Inside a robot's wrist joint, a bundle of thin wires up to 3.1 mm thick comes up through a turning hollow axle and must stay on the joint's axis above the circuit board. This part holds it there. Heights are from the board's top face, angles about the axis.

- Three M3 screws at radius 35 mm, at 60°, 180° and 300°. Each runs in a steel sleeve 4 mm outside and 10 mm high, which takes the clamping force.
- A bought split grommet grips the wires. It snaps into a 7.5 mm hole in a plate 2.2 mm thick.
- Below, an encoder ring 34 mm across turns on the axis. Its top can reach 6.8 mm.
- A solenoid 11 mm across stands at radius 24 mm, 210°, and is taller than the sleeves.

The wires have plugs on both ends and are already laid when the grommet goes on. They pull with a few newtons. Quantity: 6,000 a year.

The load is a few newtons and the quantity pays for a small mould, so this is a PA6 moulding: a flat spider on three hollow feet.

The plate lies from 7.8 to 10 mm high. That keeps 1 mm over the encoder ring at its highest, and 2.2 mm is what the grommet needs. The eye is 7.5 mm in a hub 15 mm across. A 5 mm slit opens it at 0°, between two arms, so the bundle goes in from the side and no plug has to pass the hole.

The arms are 5 mm wide and run straight to the screws. The one at 180° passes the solenoid with 24 × sin 30° - 5.5 - 2.5 = 4 mm to spare.

The feet are 7 mm across with holes of 4.2 mm at their narrow end, an easy fit over the sleeves. Feet and holes have 1.5° of draft.

CAD program (FreeCAD, mm):

```python
"""Wrist cable support."""

import math
import FreeCAD as App
import Part
from FreeCAD import Vector

DRAFT = 1.5
POST_ANGLES = (60, 180, 300)
GUIDE_H = 10
GUIDE_T = 2.2
GUIDE_ARM = 5
GUIDE_BOSS = 7
GUIDE_HOLE = 4.2
GUIDE_EYE = 7.5
GUIDE_SLIT = 5

post_r = 35


def polar(r, angle):
    return r * math.cos(math.radians(angle)), r * math.sin(math.radians(angle))


def drafted(d, height):
    """Radii at the narrow and the wide end, and the height, of a drafted boss or recess."""
    return d / 2, d / 2 + height * math.tan(math.radians(DRAFT)), height


feet = [Vector(*polar(post_r, a), 0) for a in POST_ANGLES]
z = GUIDE_H - GUIDE_T

plate = Part.makeCylinder(GUIDE_EYE, GUIDE_T, Vector(0, 0, z))
arm = Part.makeBox(post_r, GUIDE_ARM, GUIDE_T, Vector(0, -GUIDE_ARM / 2, z))
arms = [arm.rotated(Vector(0, 0, 0), Vector(0, 0, 1), a) for a in POST_ANGLES]
bosses = [Part.makeCone(*drafted(GUIDE_BOSS, GUIDE_H), foot) for foot in feet]
piece = plate.multiFuse(arms + bosses).removeSplitter()

holes = [Part.makeCone(*drafted(GUIDE_HOLE, GUIDE_H), foot) for foot in feet]
eye = Part.makeCylinder(GUIDE_EYE / 2, GUIDE_T, Vector(0, 0, z))
# the bundle goes in from the side
slit = Part.makeBox(2 * GUIDE_ARM, GUIDE_SLIT, GUIDE_T, Vector(0, -GUIDE_SLIT / 2, z))
for tool in holes + [eye, slit]:
    piece = piece.cut(tool)

result = piece.removeSplitter()
Part.show(result)
```
